- Links a small servo to a tilting camera, so that both turn by the same angle.
- Datum: the servo's axis. The camera's axis is parallel to it, 24 mm ahead and level.
- Each axis carries an arm of 14 mm with a 1.4 mm hole. The servo's arm is 1.2 thick and the camera's 1.0, with one common mid-plane.
- Both arms swing together from 40° to 120° below the rearward level line.
- Servo torque: 0.08 N m when stalled.
- On the way it passes a notch 9.1 to 10.1 ahead of the datum, from 1.3 to 5 outboard of the mid-plane and 7.9 to 15.1 below the axes.
- It must not fall out of its holes, and there is no room for nuts or clips.
- Damp air; 250 a year.

Equal arms and equal centres make a parallelogram, so the rod's two hole positions must be 24 mm apart. A single 1.2 mm stainless 304 wire does this with a Z bend at each end. The bends keep it in place without clips, and it is threaded in before the servo is screwed down.

Each Z has a straight 1.6 mm long, enough for the thicker arm, between bends of 1.8 mm radius. The long run lies 2.6 mm outboard of the arms, inside the notch. Both tails lie on the arms' inboard side.

The highest force comes at the 40° end, where the lever shrinks to 9 mm: 0.08 N m ÷ 9 mm = 8.9 N. Acting 2.6 mm off the wire's line, it bends the wire to about 140 MPa, which hard-drawn stainless stands.

The 0.2 mm of play in each hole allows up to 2.5° of free movement there. Whether this shakes the picture is to be tested.

CAD program (OpenSCAD, mm):

```openscad
// Pushrod. A wire with a Z at each end; its origin is in the horn's hole.

$fn = 96;

PIVOT_X = 18;
ROD_D = 1.2;
ROD_BEND = 1.8;
ROD_JOG = 1.6;
ROD_TAIL = 2.5;
SERVO_X = -6;

eps = 0.01;

span = PIVOT_X - SERVO_X;
half = ROD_JOG / 2 + ROD_BEND;
tail = ROD_BEND + ROD_TAIL;

module bend() {
    rotate_extrude(angle = 90)
        translate([ROD_BEND, 0])
            circle(d = ROD_D);
}

module z_end() {
    // tail
    translate([-tail, half, 0])
        rotate([0, 90, 0])
            cylinder(d = ROD_D, h = ROD_TAIL + eps);
    translate([-ROD_BEND, ROD_JOG / 2, 0])
        bend();
    // jog
    translate([0, -ROD_JOG / 2 - eps, 0])
        rotate([-90, 0, 0])
            cylinder(d = ROD_D, h = ROD_JOG + 2 * eps);
    translate([ROD_BEND, -ROD_JOG / 2, 0])
        rotate([0, 0, 180])
            bend();
}

module rod() {
    z_end();
    translate([span, 0, 0])
        mirror([1, 0, 0])
            z_end();
    translate([ROD_BEND - eps, -half, 0])
        rotate([0, 90, 0])
            cylinder(d = ROD_D, h = span - 2 * ROD_BEND + 2 * eps);
}

rod();
```
